- What it does: the fixed friction face of a dry, spring-applied motor brake, and the part by which the whole brake is held.
- Datum: the flat face of the aluminium carrier in front; z rearward.
- Carrier: a boss 59.8 mm across and 1.5 mm high for centring; three M3 threads on a 116 mm circle, first at 105 degrees. Three 5.8 mm holes on 96 mm, first at 30 degrees, have room for screw heads.
- Disc: linings from 60 to 87 mm press on the rear face with 342 N.
- Magnet body: 104 mm across, further back, tied to this part by three M3 screws on 96 mm, first at 30 degrees, with 7 mm sleeves between.
- The brake must come off the carrier rearward, still closed.
- Torque: up to 10 N m. Posts stand outside a 129 mm circle.
- 2,500 a year.

The brake has to come out closed, so two sets of screws are needed: three that shut it, with heads in the carrier's holes, and three that hold it and can be reached from behind. The second set sits in ears, 9 mm wide, outside the 104 mm disc. On their 116 mm circle the 5.5 mm heads clear the magnet body by 58 - 2.75 - 52 = 3.2 mm. The ears end at 125 mm, inside the posts.

The outline is flat, so it is laser-cut from S235. Both faces are then ground, since the lining needs a flat track and the brake's gap is stacked on this face. Zinc keeps rust off a dry part, but it must not stay on the lining's track: it is soft, smears into the lining and makes the brake's friction uncertain. So the plate is zinced before the rear face gets its last grinding, which leaves bare steel there.

A thickness of 2.3 mm is enough because the carrier backs the plate. The load on each ear screw is only 10/0.058/3 = 57 N. The 60 mm bore centres on the boss with 0.1 mm all round.

CAD program (FreeCAD, mm):

```python
"""Brake plate."""

import math

import FreeCAD as App
import Part
from FreeCAD import Vector

clearance = {3: 3.4, 4: 4.5, 5: 5.5, 6: 6.6}
carrier_boss_d = 60
brake_d, brake_pcd, brake_screws, brake_clock = 104, 96, 3, 30
ear_pcd, ear_w, ear_clock = 116, 9, 105
brake_plate_t = 2.3


def spaced(count, first=0):
    return [first + k * 360 / count for k in range(count)]


brake_angles = spaced(brake_screws, brake_clock)
ear_angles = spaced(brake_screws, ear_clock)


def turned(point, angle):
    return App.Rotation(Vector(0, 0, 1), angle).multVec(point)


def circle_of(pcd, angles):
    """Points on a bolt circle."""
    return [turned(Vector(pcd / 2, 0, 0), a) for a in angles]


def brake_plate_outline():
    """Disc with rounded ears, and a fillet where each ear side meets the disc."""
    disc_r, ear_r, fillet_r = brake_d / 2, ear_w / 2, 1.5
    ear_x = ear_pcd / 2

    # one ear along +X, its lower side first
    fillet_y = ear_r + fillet_r
    fillet_x = math.sqrt((disc_r + fillet_r) ** 2 - fillet_y ** 2)
    centre = Vector(fillet_x, -fillet_y, 0)
    to_disc = Vector(-fillet_x, fillet_y, 0).normalize()
    to_middle = (to_disc + Vector(0, 1, 0)).normalize()
    lower = [
        centre + to_disc * fillet_r,
        centre + to_middle * fillet_r,
        Vector(fillet_x, -ear_r, 0),
        Vector(ear_x, -ear_r, 0),
    ]
    upper = [Vector(p.x, -p.y, 0) for p in reversed(lower)]
    ear = lower + [Vector(ear_x + ear_r, 0, 0)] + upper

    step = 360 / brake_screws
    edges = []
    for a in ear_angles:
        p = [turned(v, a) for v in ear]
        disc_middle = turned(Vector(disc_r, 0, 0), a + step / 2)
        next_ear = turned(ear[0], a + step)
        edges += [
            Part.Arc(p[0], p[1], p[2]).toShape(),
            Part.LineSegment(p[2], p[3]).toShape(),
            Part.Arc(p[3], p[4], p[5]).toShape(),
            Part.LineSegment(p[5], p[6]).toShape(),
            Part.Arc(p[6], p[7], p[8]).toShape(),
            Part.Arc(p[8], disc_middle, next_ear).toShape(),
        ]
    return Part.Face(Part.Wire(edges))


plate = brake_plate_outline().extrude(Vector(0, 0, brake_plate_t))

holes = [Part.makeCylinder(carrier_boss_d / 2, brake_plate_t)]
for p in circle_of(brake_pcd, brake_angles) + circle_of(ear_pcd, ear_angles):
    holes.append(Part.makeCylinder(clearance[3] / 2, brake_plate_t, p))

result = plate.cut(holes)
Part.show(result)
```
